An electrode changer's arm sweeps round at head height, and people need a visible rail that shows where to stay clear. Take the centre of a horizontal support ring as datum: the ring is 10 mm wire on a 150 mm radius, and heights count from its top. The arm, with its electrode, swings within 405 mm of the centre, and its top is 208 mm down. The rail must mark the sector from -141° to -86° (0° to the right, seen from above) and hang from the ring. Four radial ribs at -137°, -122°, -107° and -92° will also tie it to the ring. Somebody may lean on it with 50 N. We build 60 a year.

A bent wire is easy to see past and needs no tooling beyond a bender, so this is one length of 8 mm rod. Its arc has a 555 mm radius, about 146 mm outside the arm's reach, and its centre lies 145 mm below the ring's top, clear above the arm.

At each end the rod turns up and runs inward to lie on top of the ring, where it is welded. Every tight bend has the same 45 mm radius, so one former does them all.

One leg alone could not take the load: 50 N x 412 mm / 50.3 mm³ = 410 MPa, above the 355 MPa yield of S355. The nearest rib is about 9° away and shares it, which brings the leg to roughly 200 MPa. S235 would leave little in hand there. I would confirm the sharing with a pull test on the welded guard.

CAD program (build123d, mm):

```python
"""Guard hoop, drawn about the ring's centre. Heights count from the machine's floor, so the ring's top is at z = 1820."""

import math
from build123d import *

DOWN = (0, 0, -1)
SIDES = (-1, 1)
GUARD_R = 555
GUARD_RING_R = 150
GUARD_Z = (1675, 1824)
GUARD_WIRE = 8
GUARD_BEND = 45
GUARD_ARC = (-141, -86)


def polar(radius, angle, z=0):
    return radius * math.cos(math.radians(angle)), radius * math.sin(math.radians(angle)), z


def wire(diameter, path, coiled=False):
    with BuildSketch(Plane(path @ 0, z_dir=path % 0)) as section:
        Circle(diameter / 2)
    sweep(section.sketch, path, is_frenet=coiled)


def guard_hoop_path():
    low, high = GUARD_Z
    with BuildLine(mode=Mode.PRIVATE) as path:
        for side, angle in zip(SIDES, GUARD_ARC):
            aside = side * GUARD_BEND
            leg = [(math.sqrt(GUARD_RING_R**2 - aside**2) - 5, aside, high), (GUARD_R, aside, high), (GUARD_R, aside, low + GUARD_BEND)]
            leg = [Vector(point).rotate(Axis.Z, angle) for point in leg]
            FilletPolyline(*leg, radius=GUARD_BEND)
            TangentArc(leg[-1], polar(GUARD_R, angle, low), tangent=DOWN)
        CenterArc((0, 0, low), GUARD_R, GUARD_ARC[0], GUARD_ARC[1] - GUARD_ARC[0])
    return path.wire()


with BuildPart() as hoop:
    wire(GUARD_WIRE, guard_hoop_path())

result = hoop.part
```
